- Two hull sections of an underwater vehicle meet on this part. It seals them and carries an equipment chassis inside.
- Datum: mid-plane between the hull faces, which a band clamp holds 4 mm apart.
- Each hull has a 160 mm bore with a 15° lead-in, and a flat face from 81.1 to 89.2 mm radius.
- Sea pressure 3.07 MPa outside; end load 62 kN through the faces.
- One 3 mm dowel at the top, 85 mm from the axis, sets the angle.
- Chassis: two 10 mm square rails with M4 threads in their ends, 50 mm either side of the middle and 40 below the axis.
- At one of its two places, two reed switches with M6 stems, 69 mm from the axis, at 20° and 96° from the top.
- Leads pass through the middle, up to 52 mm from the axis.
- 120 a year, two in each vehicle.

The 62 kN passes straight through a 4 mm flange, at 14 MPa on the hull's face. A 23 mm spigot on each side enters the hulls with 0.05 mm radial clearance and carries two 150 × 3.5 O-rings, one as a reserve. The groove floor at 77.2 mm radius squeezes the cord by 19%. With the bore at 74 mm, 3.2 mm of metal stays under the groove; alone it would see 3.07 × 77.2 / 3.2 = 74 MPa.

A 6 mm web in the middle takes the rail screws and the reed switches' threads. Its 112 mm window lets the leads through.

Both spigots must share an axis, so the ring is turned from thick 6061-T6 tube, which wastes less than bar with such a large opening. The few holes are drilled in a jig. Spigots and web are symmetrical, so one part serves both joints.

The part in FreeCAD (millimetres):

```python
"""Joint ring."""

import FreeCAD as App
import Part
from FreeCAD import Vector

MOUTH_R = 80  # seal bores and ring frames
FLANGE_W = (4, 4, 14, 14, 4)  # the flange between two hull faces carries the depth load
RIDGE_R = 89.5
DOWEL_D, DOWEL_R = 3, 85  # one dowel clocks each screwed joint
SPIGOT_R, SPIGOT_BORE_R, SPIGOT_L = MOUTH_R - 0.05, 74, 23
HULL_GROOVE_R = 77.2
HULL_GROOVE_W = 4.8
SPIGOT_GROOVES = (5, 13)
RING_WEB, RING_WINDOW_R = 6, 56
KEY_CLOCKS = (20, 96)
REED_R = 69
RAIL_Y = 50
RAIL_Z = -40
CLEARANCE = {3: 3.4, 4: 4.5, 6: 6.6}
FORE = Vector(-1, 0, 0)


def radial(x, clock, r=0, y=0):
    """A place r from the axis."""
    return App.Rotation(Vector(1, 0, 0), clock).multVec(Vector(x, y, r))


def moved(points, by, way=1):
    """A line along an axis, counted from another origin; way = -1 mirrors it."""
    shifted = [(by + way * x, r) for x, r in points]
    return shifted if way > 0 else shifted[::-1]


def half_section(lines):
    """The face between a turned piece's outside and inside lines."""
    outside, inside = lines
    points = [Vector(x, r, 0) for x, r in [*outside, *inside[::-1]]]
    return Part.Face(Part.makePolygon([*points, points[0]]))


def groove(start, width, r, floor):
    return [(start, r), (start, floor), (start + width, floor), (start + width, r)]


def drill(part, bores):
    """Cuts these holes in the part. Each has a place, a diameter and a depth, and runs aft from its place."""
    return part.cut([Part.makeCylinder(d / 2, depth, place, -FORE) for place, d, depth in bores])


def spigot(half_flange, length, grooves, root=((0, RIDGE_R), (0, SPIGOT_R)), floor=HULL_GROOVE_R):
    """From the rim of a flange to the end of a spigot with two O-ring grooves."""
    line = [*root, *(p for start in grooves for p in groove(start, HULL_GROOVE_W, SPIGOT_R, floor)), (length - 1, SPIGOT_R), (length, SPIGOT_R - 0.6)]
    return moved(line, half_flange)


RING_HALF = FLANGE_W[1] / 2
RING_SPIGOT = spigot(RING_HALF, SPIGOT_L, SPIGOT_GROOVES)
RING_BORE = [(RING_WEB / 2, RING_WINDOW_R), (RING_WEB / 2, SPIGOT_BORE_R), (RING_HALF + SPIGOT_L, SPIGOT_BORE_R)]
RING_LINES = ([*moved(RING_SPIGOT, 0, -1), *RING_SPIGOT], [*moved(RING_BORE, 0, -1), *RING_BORE])
REED_PLACES = [radial(-RING_WEB / 2, clock, REED_R) for clock in KEY_CLOCKS]
RING_BORES = [(Vector(-RING_HALF, 0, DOWEL_R), DOWEL_D, 5), *((place, 6, 8.5) for place in REED_PLACES),
              *((Vector(-RING_WEB / 2, y, RAIL_Z), CLEARANCE[4], 7) for y in (-RAIL_Y, RAIL_Y))]

ring = half_section(RING_LINES).revolve(Vector(0, 0, 0), Vector(1, 0, 0), 360)
ring = drill(ring, RING_BORES)

result = ring
Part.show(result)
```
